This part covers the mouth of an IP44 industrial socket that leans down by 15°; a thumb lifts it by at least 140°, it shuts by itself, and with a plug in place it should drop behind the plug's lug at 12 o'clock. From the mouth's centre, the collar is 65.3 mm across inside and 70.6 mm outside, with a keyway bulge reaching 42.3 mm down, and a contact carrier 51.8 mm across stands flush inside it. The hinge axis lies 42 mm up and 14 mm back, between ears 28.3 mm apart, on a pin of 5 mm that steps down to 3 mm from 8.7 mm left of centre; round its thick part sits a torsion spring, 7.4 mm outside and 22 mm long with 11 mm legs, which gives about 50 N·mm when shut, and 30,000 are made a year.

The spring is weak: 50 N·mm at 87 mm from the hinge is only 0.6 N at the thumb tab. The lid therefore closes by plain contact, with no rubber to compress. A skirt follows the collar and its keyway bulge and lands on the rim all round. Inside it, a lip dips 1.2 mm into the mouth, between collar and carrier, and sheds splashes that pass the skirt.

The hinge arm is up to 27.6 mm wide and hollow from the right. Its 7.7 mm bore takes the coil, and a slit holds the spring's leg. On the left a 5 mm wall remains, with a 3.15 mm eye that turns on the pin's thin end.

A half-round catch reaches 11 mm down from the plate, to drop behind the plug's lug. Four ribs, up to 5 mm high, stiffen the neck where a hand pushes the open lid against its stop.

PA6 V0 is tough enough for knocks and runs well on a steel pin. The lid is injection moulded, with a top 2 mm thick and side cores for the hollow arm.

CAD program (CadQuery, mm):

```python
"""Lid."""

from math import radians, tan
import cadquery as cq

DRAFT = 1
FINE = 0.6
PLAY = 0.3
BORE_R = 32.65
KEYWAY_W, KEYWAY_REACH = 7.6, 39.6
HINGE_Y = 42
HINGE_Z = -14
KNUCKLE_R = 5
ARM_HALF = 13.8
ARM_WALL = 5
LID_R, LID_UNDER, LID_T, CROWN, LIP_D, LIP_DROP, TAB_REACH = 36.8, 4.5, 2, 3, 61, 1.2, 45
LID_RIB_PITCH, CHEEK_Y, CATCH_L, SKIRT_T, MARK_R = 17, 32.5, 11, 2.9, 23
LID_EYE = 3.15
COIL_R = 3.2
COIL_WIRE = 1


def level(z):
    return cq.Workplane("XY", origin=(0, 0, z))


def peg(d, start, end, draft=DRAFT, at=(0, 0)):
    """A round boss or hole along z: d across at start, drafted toward end."""
    length = abs(end - start)
    tip = d / 2 - length * tan(radians(draft))
    return cq.Solid.makeCone(d / 2, tip, length, cq.Vector(*at, start), cq.Vector(0, 0, end - start))


def keyway_width(radius):
    """Width of the keyway's bulge at 6 h on a circle of this radius."""
    return KEYWAY_W + 2 * (radius - BORE_R)


def spring_pocket(reach=ARM_HALF + 1):
    """The hollow of the lid's arm, open to the right: a bore round the coil, a slit for its leg and a coring"""
    bore = 2 * COIL_R + COIL_WIRE + PLAY
    pocket = cq.Workplane("XY")
    for y, z, width, length in ((0, 0, bore, bore + 0.05), (0.1 - COIL_R, 5.5, COIL_WIRE + 0.4, 12), (0, 11.5, bore, 12.6)):
        pocket = pocket.add(
            cq.Workplane("YZ", origin=(ARM_WALL - ARM_HALF, HINGE_Y + y, HINGE_Z + z))
            .slot2D(length, width, 90)
            .extrude(reach + ARM_HALF - ARM_WALL, taper=-FINE)
        )
    return pocket.combine()


back, arm = HINGE_Y + KNUCKLE_R + 0.3, LID_UNDER - HINGE_Z

# thumb tab
tab = (
    level(LID_UNDER)
    .moveTo(13.5, 2 - TAB_REACH)
    .lineTo(17, -30)
    .lineTo(-17, -30)
    .lineTo(-13.5, 2 - TAB_REACH)
    .threePointArc((0, -TAB_REACH), (13.5, 2 - TAB_REACH))
    .close()
    .extrude(LID_T)
)
lid = (
    level(LID_UNDER)
    .circle(LID_R)
    .extrude(LID_T)
    .union(tab)
    .union(level(LID_UNDER).center(0, back / 2).rect(2 * ARM_HALF, back).extrude(LID_T))
)
lid = (
    lid.edges("|Z")
    .edges(cq.selectors.BoxSelector((-20, -50, 0), (20, HINGE_Y, 10)))
    .fillet(1.5)
    .faces(">Z")
    .edges()
    .fillet(1.2)
)

# skirt, which lands on the collar all round
outer, inner = LID_R - 0.1, LID_R - SKIRT_T
key_y = KEYWAY_REACH - KEYWAY_W / 2
bulge = peg(keyway_width(outer), LID_UNDER, 0, 4, at=(key_y, 0)).rotate(
    cq.Vector(0, 0, 0), cq.Vector(0, 0, 1), -90
)
skirt = (
    cq.Workplane(obj=peg(2 * outer, LID_UNDER, 0, 4))
    .union(bulge)
    .union(
        level(LID_UNDER)
        .center(0, (LID_R + 0.6) / 2)
        .rect(LID_RIB_PITCH + 1, LID_R + 0.6)
        .extrude(-LID_UNDER, taper=4)
    )
    .cut(peg(2 * inner, 0, LID_UNDER))
    .cut(
        level(0)
        .center(0, -20)
        .slot2D(2 * (key_y - 20) + keyway_width(inner), keyway_width(inner), 90)
        .extrude(LID_UNDER, taper=DRAFT)
    )
)
lid = lid.union(skirt)

# crown
lid = lid.union(peg(LIP_D + 1, LID_UNDER + LID_T, LID_UNDER + LID_T + CROWN, 10))
lid = lid.faces(">Z").edges().fillet(2)

# ribs over the neck take a push against the open stop
neck_ribs = (
    level(LID_UNDER + LID_T)
    .center(0, back / 2)
    .rarray(7, 1, 4, 1)
    .rect(2, back)
    .extrude(6, taper=FINE)
    .intersect(
        cq.Workplane("YZ", origin=(0, 0, LID_UNDER + LID_T))
        .polyline([(17, 0), (back - 1.5, 0), (HINGE_Y - 2, 5), (26, 5)])
        .close()
        .extrude(ARM_HALF, both=True)
    )
)
lid = lid.union(neck_ribs)

# lip
lid = lid.union(peg(LIP_D, LID_UNDER, -LIP_DROP))
lid = lid.cut(peg(LIP_D - 3.6, -LIP_DROP, LID_UNDER + CROWN))

# ribs
lid = lid.union(level(LID_UNDER + CROWN).rarray(LID_RIB_PITCH, 1, 2, 1).rect(1.4, LIP_D - 5).extrude(-2))
lid = lid.union(level(1).center(0, LID_R).rect(1.6, 2).extrude(-3, taper=DRAFT))

# ejector pads
lid = lid.union(level(LID_UNDER + CROWN).polarArray(MARK_R, 45, 360, 4).circle(2).extrude(-0.2, taper=DRAFT))

# cheeks
lid = lid.union(
    level(LID_UNDER)
    .center(0, CHEEK_Y)
    .rarray(2 * ARM_HALF - 2.4, 1, 2, 1)
    .rect(2.2, 10)
    .extrude(-LID_UNDER, taper=DRAFT)
)
# they run on along the arm
lid = lid.union(
    level(0)
    .center(0, LID_R - 0.8)
    .rarray(2 * ARM_HALF - 2.8, 1, 2, 1)
    .rect(1.6, 2.8)
    .extrude(-4, taper=DRAFT)
)

# catch for the plug's lug
catch_y = 1.6 - LIP_D / 2
catch = (
    level(LID_UNDER)
    .center(0, catch_y)
    .circle(3.2)
    .extrude(-CATCH_L, taper=DRAFT)
    .intersect(level(LID_UNDER).center(0, catch_y - 2).rect(8, 4).extrude(-CATCH_L, taper=DRAFT))
)
lid = lid.union(catch)
# its rib
lid = lid.union(level(LID_UNDER).center(0, -LIP_D / 2 - 2.5).rect(1.2, 4).extrude(-LID_UNDER, taper=DRAFT))

# pip over the keyway
lid = lid.union(peg(2.4, LID_UNDER, LID_UNDER - 1, at=(0, -LID_R)))

# hinge arm
hinge_arm = (
    cq.Workplane("YZ", origin=(0, HINGE_Y, HINGE_Z))
    .moveTo(-KNUCKLE_R, 0)
    .threePointArc((0, -KNUCKLE_R), (KNUCKLE_R, 0))
    .lineTo(back - HINGE_Y, arm)
    .lineTo(HINGE_Y - back, arm)
    .close()
    .extrude(ARM_HALF, both=True)
)
# drafted sides, and the gap in which the spring shows
hinge_arm = hinge_arm.intersect(
    cq.Workplane("XZ")
    .polyline([
        (ARM_HALF, LID_UNDER), (-ARM_HALF, LID_UNDER), (0.3 - ARM_HALF, -20), (ARM_HALF - 2.8, -20),
        (ARM_HALF - 2.6, HINGE_Z / 2), (ARM_HALF - 0.15, HINGE_Z / 2),
    ])
    .close()
    .extrude(-50)
)
lid = lid.union(hinge_arm)
lid = lid.cut(spring_pocket())
lid = lid.cut(cq.Workplane("YZ", origin=(0, HINGE_Y, HINGE_Z)).circle(LID_EYE / 2).extrude(-20))

result = lid
```
